Two half-round sheet guards meet edge to edge around a robot's foot, and at the top of each seam something must join them from behind. Design that joint piece.

The guards are 2 mm thick with an inside radius of 434 mm. Measured from the seam, each has a slot for an M6 button-head screw at 2.5°, on one common height; the screws are 10 mm long under the head. Fitters reach the seam only from outside, so nothing loose can be held behind it. The guards end 28 mm above the screws' height. Inside, a damper comes out to radius 410.

Loads are knocks and the weight of a sheet during fitting. Dust and splashing water get to it. There are two seams to a robot, so 800 pieces a year.

With no access from behind, the threads have to be in the piece itself. A 10 mm screw has 8 mm left after the 2 mm sheet, so I make the strap 8 mm thick. All of that is thread, 1.3 times the diameter, and the screw doesn't stand out toward the damper.

The strap is S235 flat bar, 30 x 8 mm, rolled to an outside radius of 434 mm so that it lies flat against both sheets. The bar is rolled in long lengths and sawn into straps afterwards, because a single strap is too short for the rolls. Its inside is then at 426, 16 mm clear of the damper. It spans 10°, about 76 mm, and is 30 mm high, so its top stays 13 mm below the guards' edge.

The two M6 holes stand at ±2.5°, 38 mm apart. They are drilled and tapped after rolling, square to the curve. Tumbling takes off the sharp edges, and powder coating follows with the threads masked.

The part in OpenSCAD (millimetres):

```openscad
// Seam strap.

$fn = 96;

LEAD = 1;                          // how far outside a face each cut starts
JACKET_R = 436;
JACKET_SHEET = 2;
STRAP_SIZE = [10, 30, 8];          // arc in degrees, height, thickness
STRAP_ANGLE = 2.5;
STRAP_HOLE_D = 6;

strap_r = JACKET_R - JACKET_SHEET;


module shell_strip(r, thickness, z0, z1, arc) {
    rotate([0, 0, -arc / 2])
        rotate_extrude(angle = arc, $fn = 1440)
            translate([r - thickness, z0])
                square([thickness, z1 - z0]);
}


// A hole drilled towards the z axis from a face at radius r.
module radial_hole(r, angle, z, d, depth) {
    rotate([0, 0, angle])
        translate([r - depth, 0, z])
            rotate([0, 90, 0])
                cylinder(d = d, h = depth + LEAD);
}


difference() {
    shell_strip(strap_r, STRAP_SIZE[2], -STRAP_SIZE[1] / 2, STRAP_SIZE[1] / 2, STRAP_SIZE[0]);
    for (a = [STRAP_ANGLE, -STRAP_ANGLE])
        radial_hole(strap_r, a, 0, STRAP_HOLE_D, STRAP_SIZE[2] + 1);
}
```
